The floor beams of a round transfer deck reach far beyond the posts that hold them up. We want a prop from each post to its beam.

Set the datum where the post's outer face would meet the beam's underside. The post is 100 mm square hollow section and drops straight down from there; the beam runs out level for 1170 mm and is hollow section, 60 mm wide with 4 mm walls. The prop should meet the beam about halfway along that overhang. Nothing else is in the way down to 440 mm below the beam, but for a 38 mm pipe that crosses under one of the seven beams, 388 mm out from the post and with its centre 200 mm below the beam.

People and steelwork load the prop's upper end with about 4 kN downward. It stands on a ship, in salt spray, and is welded in. A deck takes seven, so make 42 a year.

A straight strut at 30° to the level meets the post 350 mm down and the beam 606 mm out, which halves the overhang. Its axis is 700 mm long. Where the pipe crosses, the strut passes 15 mm above it.

I use 60 × 60 × 4 mm hollow section in S355. The width equals the beam's, so the strut's side walls stand right under the beam's side walls and push on no unsupported face. On the 100 mm post it leaves 20 mm either side for weld. Strength is not the issue: 4 kN / sin 30° = 8 kN on 855 mm² is 9 MPa.

The work is two saw cuts. One is mitred 30° to lie flat on the post, the other 60° to lie flat under the beam, where its end is 120 mm long. The beam's lower corners are rounded to about 8 mm, so along these 120 mm the strut's side walls stand 1 mm clear of it inside and 8 mm outside: both seams are groove welds that fill the gap. Welded all round, both ends are shut against salt water.

CAD program (CadQuery, mm):

```python
"""Deck brace. The origin is on the post's face, 350 mm below the datum; z runs up the strut's axis to the beam, and x points up and back toward the post."""

from math import radians, sin, tan
import cadquery as cq


def sind(angle):
    return sin(radians(angle))


def tand(angle):
    return tan(radians(angle))


BEAM_WALL = 4
BRACE_W = 60
BRACE_RISE = 350
BRACE_ANGLE = 30


def box_section(w, h, wall, z, length):
    outer = (
        cq.Workplane("XY", origin=(0, 0, z))
        .rect(w, h)
        .extrude(length)
        .edges("|Z")
        .fillet(2 * wall)
    )
    inner = (
        cq.Workplane("XY", origin=(0, 0, z))
        .rect(w - 2 * wall, h - 2 * wall)
        .extrude(length)
        .edges("|Z")
        .fillet(wall)
    )
    return outer.cut(inner)


length = BRACE_RISE / sind(BRACE_ANGLE)
start = BRACE_ANGLE
end = BRACE_ANGLE - 90

# Side view of the strut between its two mitred ends, wider than the section
side = (
    cq.Workplane("XZ")
    .polyline(
        [
            (-BRACE_W, -BRACE_W * tand(start)),
            (BRACE_W, BRACE_W * tand(start)),
            (BRACE_W, length + BRACE_W * tand(end)),
            (-BRACE_W, length - BRACE_W * tand(end)),
        ]
    )
    .close()
    .extrude(BRACE_W, both=True)
)

bar = box_section(BRACE_W, BRACE_W, BEAM_WALL, -200, length + 400).intersect(side)

result = bar
```
